Mains wiring for a washer's pump needs an enclosure on the outside of the tank. It is fitted from inside, through a window 136 x 52 mm in the end wall, and its open side presses on a sponge gasket round the wiring opening.

Take the window's centre and the gasket's face as datums. Two M4 studs stand at 59, 17 and -59, -17 mm and reach 9 mm past the gasket. The lid's skirt passes 26 mm above the centre, and nothing may stand out more than 38 mm.

One end takes a snap-in rocker switch: cut-out 22 x 30 mm, bezel 25 x 33 mm, body and tabs 26 mm deep. The opposite end takes a snap-in cord grip in a double-D hole, 15.9 x 14 mm, for walls up to 2.5 mm. It carries 120 V and gets splashed with cleaner. Yearly quantity: 4,000.

Live parts and splashes call for a closed, insulating shell with one joint. A moulded box in flame-retardant PA6 gives that, and 4,000 a year with two shaped ports justifies the mould.

The box is 104 x 48 mm and 36 mm deep, so it passes the window with 2 mm at each long side and stays under the skirt. Walls are an even 2 mm with 1 degree of draft, and the open rim goes straight onto the gasket.

Switch and cord grip need flat, square faces, which drafted ends are not. Each end therefore has a 25 x 33 mm seat, formed by a slide that also makes the opening. The wall there stays within 2.5 mm, so both parts snap in.

Two ears, 2.5 mm thick, take the studs at opposite corners. They make the box 130 mm long, still 3 mm clear of the window at each end.

The model, in OpenSCAD:

```openscad
// Switch box.

$fn = 96;

M4_HOLE = 4.5;
BOX_L = 104;
BOX_W = 48;
BOX_D = 36;
BOX_WALL = 2;
EAR_T = 2.5;
EAR_W = 12;
EAR_L = 26;
DRAFT = 1;
BOX_EARS = [[59, 17], [-59, -17]];
PORT_Z = 18;
SWITCH_CUT = [22, 30];
BEZEL = [25, 33];
RELIEF_D = 15.9;
RELIEF_FLATS = 14;
CORD_PORT = 0;  // angles about z
SWITCH_PORT = 180;
eps = 0.01;

module ball(r) {
    rotate_extrude()
        intersection() {
            circle(r);
            translate([0, -r]) square([r, 2 * r]);
        }
}

// Drafted block with rounded sides and top; it runs on below z = 0.
module box_form(inset) {
    r = 4 - inset;
    hull()
        for (z = [-r, BOX_D - inset - r], sx = [-1, 1], sy = [-1, 1]) {
            d = inset + z * tan(DRAFT) + r / cos(DRAFT);
            translate([sx * (BOX_L / 2 - d), sy * (BOX_W / 2 - d), z]) ball(r);
        }
}

// Puts its children on an end face, with z pointing out of the box.
module at_port(angle) {
    rotate([0, 0, angle])
        translate([BOX_L / 2, 0, PORT_Z])
            rotate([0, 90, 0])
                children();
}

module relief_hole() {
    intersection() {
        circle(d = RELIEF_D);
        square([RELIEF_D + 1, RELIEF_FLATS], center = true);
    }
}

module ear(p) {
    linear_extrude(EAR_T)
        hull()
            for (dx = [0, EAR_L - EAR_W])
                translate([p[0] - sign(p[0]) * dx, p[1]]) circle(d = EAR_W);
}

difference() {
    union() {
        intersection() {
            box_form(0);
            translate([-BOX_L / 2 - 1, -BOX_W / 2 - 1, 0])
                cube([BOX_L + 2, BOX_W + 2, BOX_D + 1]);
        }
        // square seats, formed by the slides
        for (a = [CORD_PORT, SWITCH_PORT])
            at_port(a)
                translate([-BEZEL[0] / 2, -BEZEL[1] / 2, -1])
                    cube([BEZEL[0], BEZEL[1], 1]);
        for (p = BOX_EARS) ear(p);
    }

    box_form(BOX_WALL);

    for (p = BOX_EARS)
        translate([p[0], p[1], -eps])
            cylinder(d = M4_HOLE, h = EAR_T + 2 * eps);

    at_port(CORD_PORT)
        translate([0, 0, -2 * BOX_WALL])
            linear_extrude(2 * BOX_WALL + eps)
                relief_hole();

    at_port(SWITCH_PORT)
        cube([SWITCH_CUT[0], SWITCH_CUT[1], 4 * BOX_WALL], center = true);
}
```
